Disinfectant fog leaves a robot through three arms on a hub at the top of its mast, 900 arms a year. The hub is 63 mm across and stands 29 high on the mast; below that, its spigot, 57 mm across, reaches 32 mm down into the mast. The arms lie 90 degrees apart and rise by 23 degrees.

Each arm sits in a socket whose floor is 21 mm from the hub's axis and 6.5 mm above the mast's upper edge, measured on the arm's centre line. The fog should leave at least 150 mm from the axis, as the box under the mast reaches 144 mm to each side. A small fan moves it, so the passage must be wide and smooth. Hypochlorous acid condenses inside and has to run back. Passers-by may pull at the tip with 50 N.

A straight arm with the same section all along is just a length of tube, so it is sawn from flat oval polycarbonate tube and cemented into its socket. Polycarbonate is tough enough for a pull by hand and stands the dilute solution.

The section is 30 × 16 mm with a 1.5 mm wall. Lying flat, it fits the 29 mm high hub, and its inside of 27 × 13 mm still gives the fog about 320 mm² in each arm. The smooth bore slopes back to the hub, so condensate drains by itself.

At 157 mm long the mouth's centre lies 21 + 157 × cos 23° = 166 mm from the axis. About 11 mm of the arm sits in the hub. A pull of 50 N at the tip then bends it with 7.3 N m, about 14 MPa across its flat side, well below the 60 MPa or so at which polycarbonate yields.

CAD program (build123d, mm):

```python
"""Nozzle arm, drawn upright: z = 0 is its end on the socket's floor, and z runs along its centre line to the mouth."""

from build123d import *

ARM = (30, 16, 7.5)
ARM_WALL = 1.5
ARM_L = 157
CUT = Mode.SUBTRACT


def pad(size, z0, z1, mode=Mode.ADD, at=(0, 0), plane=Plane.XY, taper=0):
    """A rounded rectangle (width, height, corner), extruded."""
    with BuildSketch(plane.offset(z0)) as outline:
        with Locations(at):
            RectangleRounded(*size)
    extrude(outline.sketch, z1 - z0, taper=taper, mode=mode)


def grown(size, by):
    return size[0] + 2 * by, size[1] + 2 * by, size[2] + by


with BuildPart() as arm:
    pad(ARM, 0, ARM_L)
    pad(grown(ARM, -ARM_WALL), 0, ARM_L, CUT)

result = arm.part
```
